The gap between a slot die and its backing roller must hold to microns. Two cheeks carry both; this is the one on the operator's side. We need 24 a year.

From the roller's axis, x runs downstream and z up:

- **Roller:** bearing 6205, 25 x 52 x 15 mm, fixed on the shaft. The roller's end is 3 mm behind the cheek.
- **Bed:** top at z -62, with a 4 mm ledge at x -130 to set the cheek against; screws M8 at x -70 and 28.
- **Die stop:** a micrometer's carbide tip, 10 mm across, lands at x -107, z 215 with 93 N, at every lowering.
- **Column for the die's slide:** against x -130, screw M8 at z 200.
- **Encoder:** on the front, four M4 on a 52 mm square.
- **Gap gauge:** at x 45, M4 at z -5 and 20.
- **Guard:** thumb screw M6 at x -107, z 160.

Heater leads cross from x -40 to 30, above z 60. The film pulls the roller with up to 200 N, shared by two cheeks.

Bearing and die stop sit in one piece of steel, so the gap does not depend on any joint between them. The cheek is milled from 25 mm C45 plate, because C45 can be hardened where the micrometer lands. That top face is induction-hardened and ground; the rest is nickel-plated.

- **Upright:** 45 mm wide, with the micrometer over its middle. The stress is 93 / (45 x 25) = 0.08 N/mm², which shortens the 215 mm down to the axis by less than 0.1 µm.
- **Low downstream part:** it ends at z 50, under the heater leads.
- **Bearing seat:** 15 mm deep from the inner side, ground after plating to 0.002 to 0.006 mm over the ring's measured size, so that the standing ring just slides in; the model has 0.004 mm. A seat 0.03 mm over size would be too loose for a gap held to microns: when the film's pull changes, the ring could shift in it by up to 0.03 mm. Here it can shift by 0.006 mm at most. Each cheek keeps the bearing it was ground for. The rear cheek's seat is still drawn 0.03 mm over size; it must get the same fit before that cheek is made, or the roller can still shift by up to 0.03 mm at its rear end. The bore goes on at 44 mm, which leaves a ledge for the outer ring only.
- **Edges:** the upstream edge is straight from top to bottom, so it meets both the ledge and the column. The M8 holes are 22 mm deep.
- **Front face:** tapped for encoder and guard, with the gauge's threads in the downstream edge.

The model, in CadQuery:

```python
"""Front cheek. Carries a bearing 6205 of the backing roller; its top is hardened as the anvil of a micrometer.

x and z are counted from the roller's axis; y runs back from the machine's door faces, 152 mm in front of the cheek.
"""

import cadquery as cq

WEB_Y = 280
FACE = 200
FACE_0 = WEB_Y - FACE / 2
HOUSING_FIT = 0.004  # 0.002 to 0.006 over the ring's measured size, ground after plating
BED_X = (-155, 45)
BED_TOP = -62
CHEEK_T, CHEEK_SCREW_X, CHEEK_BACK, CHEEK_TOP = 25, (-70, 28), -130, 215
CHEEK_Y = FACE_0 - 3 - CHEEK_T / 2
ENCODER_SCREWS = [(x, z) for x in (-26, 26) for z in (-26, 26)]
COLUMN_SCREW_Z = 200
HEAD_SEAT = 52
HEAD_RING_W = 15
TABLE_X = -85
GUARD_KNOB = (-107, 160)
GAUGE_SCREWS = [(CHEEK_Y, -5), (CHEEK_Y, 20)]

inner, outer = CHEEK_Y + CHEEK_T / 2, CHEEK_Y - CHEEK_T / 2

inner_face = cq.Workplane("ZX", origin=(0, inner, 0))
outer_face = cq.Workplane("XZ", origin=(0, outer, 0))
bottom = cq.Workplane("XY", origin=(0, 0, BED_TOP))
back = cq.Workplane("YZ", origin=(CHEEK_BACK, 0, 0))
front = cq.Workplane("YZ", origin=(BED_X[1], 0, 0))

cheek = (
    cq.Workplane("XZ", origin=(0, inner, 0))
    .polyline([
        (CHEEK_BACK, BED_TOP),
        (BED_X[1], BED_TOP),
        (BED_X[1], 35),
        (30, 50),
        (TABLE_X, 50),
        (TABLE_X, CHEEK_TOP),
        (CHEEK_BACK, CHEEK_TOP),
    ])
    .close()
    .extrude(CHEEK_T)
    .edges(cq.selectors.NearestToPointSelector((TABLE_X, CHEEK_Y, 50)))
    .fillet(10)
)

cheek = (
    cheek
    .copyWorkplane(inner_face)
    .pushPoints([(0, 0)])
    .cboreHole(44, HEAD_SEAT + HOUSING_FIT, HEAD_RING_W)
    .copyWorkplane(bottom)
    .pushPoints([(x, CHEEK_Y) for x in CHEEK_SCREW_X])
    .circle(8 / 2)
    .cutBlind(22)
    .copyWorkplane(back)
    .pushPoints([(CHEEK_Y, COLUMN_SCREW_Z)])
    .circle(8 / 2)
    .cutBlind(22)
    .copyWorkplane(outer_face)
    .pushPoints(ENCODER_SCREWS)
    .hole(4, 12)
    .copyWorkplane(outer_face)
    .pushPoints([GUARD_KNOB])
    .hole(6, 15)
    .copyWorkplane(front)
    .pushPoints(GAUGE_SCREWS)
    .hole(4, 10)
)

result = cheek
```
